Design the repeating sheet of a 26 mm long stator with 18 tooth coils, standing inside 20 magnets whose inner faces lie on a 68 mm circle; a gap of 0.5 mm is wanted. It slides on a 30.94 mm carrier with a groove 3.2 wide and 0.87 deep at 45 degrees. Three Hall sensors, 4.1 wide and 1.5 thick, dip into the stator's edge at radius 32.7, at −60, 0 and 60 degrees. Coils of 0.85 mm wire over 0.2 mm film need the room from radius 19 to 31.4. The gap field peaks at 1.1 T, the rotor turns at up to 400 rpm, and the whole stack gives 6 N m. The stack must reach the assembly line as one block. A wheel takes 51 of these and one end sheet, so 612,000 a year.

At 400 rpm, ten pole pairs give only 67 Hz, so 0.5 mm M400-50A is thin enough. More than half a million sheets a year justify a progressive die.

The outside is 67, for the 0.5 gap. Each tooth is 4.5 wide: the mean field of 0.7 T over a 10.6 mm pole gives it 1.65 T. Slots start 18 from the centre, which leaves 2.5 mm of yoke for half that flux, about 1.5 T. Their mouths are 2 mm wide for the wire to enter, except for three of 4.3 that take the Hall sensors.

The 31 mm bore slides on the carrier, and a tab 3 wide and 0.7 high clocks it.

Nine half-sheared pegs, 1.5 across and 0.25 high, stand on every second tooth at radius 29. Each is 0.01 larger than the hollow of the next sheet, so the blanking stroke clinches the stack.

The model, in CadQuery:

```python
"""Lamination."""

import math
import cadquery as cq

KEY_ANGLE = 45
TEETH = 18
STATOR_D = 67
STATOR_BORE = 31
LAMINATION_T = 0.5
TOOTH_W = 4.5
SLOT_FOOT = 18
TOOTH_TIP = 31.6
SLOT_MOUTH = 2
HALL_MOUTH = 4.3
SLOT_CORNER_R = 0.3
STACK_KEY_W = 3
STACK_KEY_H = 0.7
HALF_PITCH = 180 / TEETH
INTERLOCKS = 9  # a half-sheared peg on every second tooth is clinched into the next sheet in the die
INTERLOCK_D = 1.5
INTERLOCK_H = 0.25
INTERLOCK_GRIP = 0.01
INTERLOCK_R = 29
HALL_ANGLES = (-60, 0, 60)


def polar(radius, degrees):
    return radius * math.cos(math.radians(degrees)), radius * math.sin(math.radians(degrees))


def turned(x, y, degrees):
    c, s = polar(1, degrees)
    return x * c - y * s, x * s + y * c


def lean(height, degrees):
    return height * math.tan(math.radians(degrees))


def slot_outline(mouth):
    """The corners of the slot that is centred on +x; it runs out past the stator's edge."""
    foot = (SLOT_FOOT, lean(SLOT_FOOT, HALF_PITCH) - TOOTH_W / 2 / math.cos(math.radians(HALF_PITCH)))
    under_tip = turned(TOOTH_TIP, -TOOTH_W / 2, HALF_PITCH)
    throat = (under_tip[0] + lean(under_tip[1] - mouth / 2, HALF_PITCH), mouth / 2)
    side = [foot, under_tip, throat, (STATOR_D / 2 + 1, mouth / 2)]
    return [(x, -y) for x, y in side] + side[::-1]


def slot_mouths():
    """The angle of each slot and the width of its mouth; three are wide, for the Hall sensors."""
    angles = [2 * HALF_PITCH * k - 180 for k in range(TEETH)]
    return [(a, HALL_MOUTH if a in HALL_ANGLES else SLOT_MOUTH) for a in angles]


def slot(mouth):
    return (
        cq.Workplane("XY")
        .polyline(slot_outline(mouth))
        .close()
        .extrude(LAMINATION_T)
        .edges("|Z")
        .edges("not >X")
        .fillet(SLOT_CORNER_R)
    )


def interlocks(diameter, height):
    return (
        cq.Workplane("XY")
        .polarArray(INTERLOCK_R, HALF_PITCH, 360, INTERLOCKS)
        .circle(diameter / 2)
        .extrude(height)
    )


stack_key = (
    cq.Workplane("XY")
    .transformed(rotate=(0, 0, KEY_ANGLE))
    .center(STATOR_BORE / 2, 0)
    .rect(2 * STACK_KEY_H, STACK_KEY_W)
    .extrude(LAMINATION_T)
)

lamination = (
    cq.Workplane("XY")
    .circle(STATOR_D / 2)
    .circle(STATOR_BORE / 2)
    .extrude(LAMINATION_T)
    .union(stack_key)
)
for angle, mouth in slot_mouths():
    lamination = lamination.cut(slot(mouth).rotate((0, 0, 0), (0, 0, 1), angle))

result = (
    lamination
    .union(interlocks(INTERLOCK_D + INTERLOCK_GRIP, LAMINATION_T + INTERLOCK_H))
    .cut(interlocks(INTERLOCK_D, INTERLOCK_H))
)
```
